Two flat metal faces meet between a vacuum pump's cylinder and its filter housing. Seal the four air passages that cross the joint, from each other and from the room.

Coordinates (right, up) in mm start at the lower left screw:
- Seven M8 screws: (0, 0), (139, 0), (0, 52), (71, 52), (139, 52), (71, 120), (139, 120).
- Two inlets, 36 wide and 64 high, centred at (34, 94) and (106, 94), down to 0.9 bar below the room.
- Two outlets, 36 x 15, centred at (40, 2.5) and (100, 2.5), at 0.1 bar above it.
- A steel ring, 15 across and 1.6 thick, surrounds each screw and sets the gap. The rings should go on together with the seal.

Room reaches from −15 to 153 across and from −13 to 136 up. The cylinder may reach 155 °C. 3,000 a year.

At 155 °C nitrile rubber would harden, so the sheet is silicone. It is soft, 2 mm thick, and the rings stop it at 1.6 mm: a squeeze of 20%, whatever the fitter's torque.

A full sheet would take far more force to squeeze than narrow bands do. I therefore cut five windows between the ports. What remains is a web round each passage and each screw, about 6 mm wide in most places and 4.7 mm at the narrowest, still wide enough for a steel-rule die.

The ports are cut to the size of the passages, with 5 mm corners. The seven screw holes measure 14.6 mm, so each grips its 15 mm ring, and gasket and rings go on as one piece. The outline is 165 x 146 mm.

The part in build123d (millimetres):

```python
"""Port gasket. Narrow webs that the screws can squeeze; each hole grips a ground ring that stops them.

The brief's datum, the lower left screw, lies at (24, 80) here.
"""

from build123d import *

GASKET = 2
CYL_TO = 177
INLETS_X, INLET_Z = [(40, 76), (112, 148)], (142, 206)
OUTLETS_X = [(46, 82), (106, 142)]
OUTLET_Z = (75, 90)
PORTS = [(xs, INLET_Z) for xs in INLETS_X] + [(xs, OUTLET_Z) for xs in OUTLETS_X]
PORT_X, PORT_Z = 10, (68, 214)
PORT_SCREWS = [(24, 80), (163, 80), (24, 132), (95, 132), (163, 132), (95, 200), (163, 200)]
STOP_D = 15
CUT = Mode.SUBTRACT


def rect(xs, ys, r=0):
    with BuildSketch() as sketch:
        with Locations((sum(xs) / 2, sum(ys) / 2)):
            Rectangle(xs[1] - xs[0], ys[1] - ys[0])
        if r:
            fillet(sketch.vertices(), r)
    return sketch.sketch


windows = [((37, 82), (96, 136)), ((108, 150), (96, 136)), ((82, 106), (145, 186)), ((17, 34), (145, 208)), ((154, 170), (145, 186))]
with BuildPart() as gasket:
    with BuildSketch():
        add(rect((PORT_X + 1, CYL_TO - 1), PORT_Z, 6))
        add([rect(xs, zs, 5) for xs, zs in PORTS + windows], mode=CUT)
        with Locations(*PORT_SCREWS):
            Circle(STOP_D / 2 - 0.2, mode=CUT)
    extrude(amount=GASKET)

result = gasket.part
```
